- Wipeable surface round a PCR instrument's sample block; keeps spills from live parts. 1,500 a year; 70% ethanol.
- Datum (mm): x from the mid-plane, y rearward from the block's centre, z up from the bench.
- Deck plate: top z 145.5, sheds liquid sideways; 4.2 mm tapping screws from below at x ±94, y -93/20/100.
- Foam seal round the block: 138 x 96 outside, 131 x 89 inside, 3 thick, standing at z 154.9 on the rim of a closed tray, which is sealed to the block and catches what runs through the deck's opening; squeeze 25 to 40%.
- Sample plate: 127.76 x 85.48, z 152 to 168, lifted out by hand.
- Closed lid: underside z 178; its foam skirt, 151 x 124, reaches z 172.5.
- Locating sockets: 12 mm, at (-94, -72) and (94, 72), top z 177.
- Rail supports, 26 x 14, stand on the deck plate at x ±123, y -69. Bush blocks, 26 wide, run rearward from there, underside z 154.
- Cheeks end at z 160.2 in front, 160.6 at the sides. Between them, from x -111 to 111, the front panel's top edge reaches z 160.95 at the middle.

Spills near the samples should stay where a cloth reaches them, and those near the rails should run off. One injection-moulding in PC-ABS V0, mostly 3 mm thick, forms both areas without a joint.

- The top lies at z 175. A bay round the block is sunk to z 160, and its underside squeezes the foam from 3 to 2.1 mm, or 30%.
- The bay's opening, 131 x 89 mm, clears the sample plate by 1.6 mm. The bay's walls slope out to 160 x 132 mm, which gives fingers room at the plate's edges and lets the lid's skirt dip in.
- Two troughs, 30 mm wide, clear the bush blocks by 1.5 mm below. They are open at the rear and round the front rail supports, so liquid runs on to the deck plate.
- Collars 1.5 mm high round the sockets keep a shallow spill out of their holes.
- Six cored bosses take the screws from below, so none shows.
- Two shallow round marks lie beside the bay.
- The band round the front and sides ends at z 161.4, which leaves 0.45 mm above the middle of the front panel. At z 161 it would leave only 0.05 mm, and mouldings vary by more than that.

CAD program (build123d, mm):

```python
"""Deck."""

import math
from functools import cache
from build123d import *

WALL = 3
INSIDE_R = WALL / 2
WAIST = 160
LEAN = 9
FACE = Plane((0, -124, WAIST), (1, 0, 0), (0, math.sin(math.radians(LEAN)), math.cos(math.radians(LEAN))))
DECK_Z, BAND_Z, BAND_HALF, DECK_END = 175, 161.4, 152, 114  # the band's foot clears the front panel by 0.45
DECK_BACK = Plane((0, DECK_END, DECK_Z), (1, 0, 0), (0, 1, -math.tan(math.radians(4))))  # the mould's halves shut on this leaning end
BAY, BAY_FLOOR, BAY_OPENING, BAY_Z = (160, 132, 17), (142, 108, 8), (131, 89, 4), 160
BAY_ROUND, DECK_MARKS, MARK_D = 3, [(-100, 2), (100, 2)], 9
TROUGH_W, TROUGH_Z, TROUGH_Y = 30, 152.5, -96
SOCKETS = [(-94, -72), (94, 72)]
SHEET = 2
PLATE_Z = 143.5
PLATE_TOP = PLATE_Z + SHEET
DECK_BOSSES = [(x, y) for x in (-94, 94) for y in (-93, 20, 100)]
RAIL_X = 123
LID_TRAVEL = 214
SUPPORT = (26, 14, 30)
BUSH_BLOCK = (26, 30, 38)
BUSH_Y = [-47, 110]
SUPPORT_Y = [BUSH_Y[0] - (BUSH_BLOCK[1] + SUPPORT[1]) / 2, BUSH_Y[1] + (BUSH_BLOCK[1] + SUPPORT[1]) / 2 + LID_TRAVEL]
LOW = Align.CENTER, Align.CENTER, Align.MIN
HIGH = Align.CENTER, Align.CENTER, Align.MAX


def level(z):
    return Plane.XY.offset(z)


def boss(plane, length, d=8.6, bore=3.3, depth=None):
    """A drafted screw boss from the plane along its normal, cored from that end."""
    with BuildPart() as body:
        with Locations(plane):
            Cone(d / 2, d / 2 + length * 0.01, length, align=LOW)
            Cone(bore / 2, bore / 2 - (depth or length) * 0.01, depth or length, align=LOW, mode=Mode.SUBTRACT)
    return body.part


@cache
def deck_form(wall=0):
    """The top of the deck, with the band round its front and sides."""
    with BuildPart() as body:
        for z, draft in ((BAND_Z - wall / 3, 0), (DECK_Z - wall, 0.4)):
            y, half = FACE.origin.Y - 1.5 + wall + (z - WAIST) * math.tan(math.radians(LEAN)), BAND_HALF - wall - draft
            with BuildSketch(level(z)):
                with BuildLine():
                    bow = ThreePointArc((-half, y + 7.5), (0, y), (half, y + 7.5))
                    Polyline(bow @ 1, (half, 180), (-half, 180), bow @ 0)
                make_face()
                fillet(vertices().group_by(Axis.Y)[0], 15 - wall)
        loft(ruled=True)
        fillet(body.faces().sort_by(Axis.Z)[-1].edges(), INSIDE_R if wall else 2.5)
    return body.part


@cache
def deck_hollows(wall=0):
    """The bay round the block with its rounded rim, the two rail troughs and two round marks."""
    with BuildPart() as body:
        for z, (length, width, r) in ((BAY_Z - wall, BAY_FLOOR), (DECK_Z - wall / 2, BAY)):
            with BuildSketch(level(z)):
                RectangleRounded(length + 2 * wall, width + 2 * wall, r + wall)
        loft(ruled=True)
        fillet(body.faces().sort_by(Axis.Z)[0].edges(), INSIDE_R + wall)
        if not wall:
            with Locations((0, 0, DECK_Z)):
                Box(BAY[0] + 2 * BAY_ROUND, BAY[1] + 2 * BAY_ROUND, 1, align=LOW)
            fillet(body.faces().filter_by(Plane.XY).sort_by(Axis.Z)[1].inner_wires().edges(), BAY_ROUND)
            with Locations(*[(x, y, DECK_Z) for x, y in DECK_MARKS]):
                Cone(MARK_D / 2 - 0.3, MARK_D / 2, 0.3, align=HIGH)
        with BuildSketch(level(DECK_Z - wall / 2)):
            with Locations((-RAIL_X, TROUGH_Y + 150), (RAIL_X, TROUGH_Y + 150)):
                RectangleRounded(TROUGH_W + 2 * wall, 300 + 2 * wall, 4 + wall)
        extrude(amount=TROUGH_Z - DECK_Z - wall / 2, taper=1.5)
        fillet(body.faces().group_by(Axis.Z)[0].edges(), INSIDE_R + wall)
    return body.part


@cache
def socket_bosses():
    with BuildPart() as bosses:
        with Locations(*[(x, y, DECK_Z) for x, y in SOCKETS]):
            Cone(10, 8, 1.5, align=LOW)
    return bosses.part


with BuildPart() as deck:
    add(deck_form())
    add(deck_form(WALL), mode=Mode.SUBTRACT)
    add([deck_hollows(WALL), socket_bosses()])
    add(deck_hollows(), mode=Mode.SUBTRACT)
    with BuildSketch(level(BAY_Z)):
        RectangleRounded(*BAY_OPENING)
        with Locations((-RAIL_X, SUPPORT_Y[0]), (RAIL_X, SUPPORT_Y[0])):
            Rectangle(SUPPORT[0] + 1, SUPPORT[1] + 1)
    extrude(amount=-12, taper=-1, mode=Mode.SUBTRACT)
    with Locations(*[(x, y, DECK_Z - WALL) for x, y in SOCKETS]):
        Cone(6.3, 6.2, 4.5, align=LOW, mode=Mode.SUBTRACT)
    for x, y in DECK_BOSSES:
        add(boss(Plane((x, y, PLATE_TOP)), DECK_Z - PLATE_TOP - 2, depth=DECK_Z - PLATE_TOP - 2.5))
    split(bisect_by=DECK_BACK, keep=Keep.BOTTOM)
    ceiling = deck.faces().filter_by(Plane.XY).filter_by_position(Axis.Z, DECK_Z - WALL - 0.1, DECK_Z - WALL + 0.1).edges()
    fillet([ceiling.sort_by_distance((x, 0, DECK_Z))[0] for x in (-RAIL_X, 0, RAIL_X)], INSIDE_R)  # all round the troughs and the bay

result = deck.part
```
